At least 15 m of high-pressure hose, 17 mm outside, is wound by hand onto this part of a wall-mounted reel between two 300 mm flanges, and the hose must not be wound to less than a 75 mm radius. Each flange has a centre step, about 147 mm across, that enters the part's end, and beyond the step it slopes away at 6°; the part is joined to both flanges and carries 100 N of hose and a 300 N pull. A support disc on the axle, 149.2 mm across and 3 mm thick, is also welded inside the part, 48 mm from one end; notches in its rim let water past. It is washed daily with hot water and detergent, water that gets inside must run out, and the yearly need is 1,500.

The hose sets both main sizes. An outside diameter of 152 mm gives a 76 mm radius, and 138 mm of length takes eight wraps. Three layers would hold 15.3 m laid perfectly, too little for winding by hand. A fourth reaches a 144 mm radius, still inside the flanges, and brings the total to 22 m.

The wall is 1.2 mm 304 sheet, which leaves a 149.6 mm bore for the flange steps and, with 0.4 mm of play, for the support disc. The inner edge of each end meets the flange's slope, and the gap at the outside is only 0.13 mm, so a fine seam closes it without filler.

The blank is laser-cut, rolled, butt-welded, dressed flush and polished. A 5 mm drain at mid-length is cut while the sheet is flat; it empties the drum when it points down.

The model, in CadQuery:

```python
"""Drum."""

import cadquery as cq

SHEET = 1.2
DRUM_D, DRUM_L = 152, 138
WEEP_D = 5

drum = (
    cq.Workplane("XY")
    .circle(DRUM_D / 2)
    .circle(DRUM_D / 2 - SHEET)
    .extrude(DRUM_L)
)

drain = (
    cq.Workplane("YZ", origin=(0, 0, DRUM_L / 2))
    .circle(WEEP_D / 2)
    .extrude(DRUM_D)
)
drum = drum.cut(drain)

result = drum
```
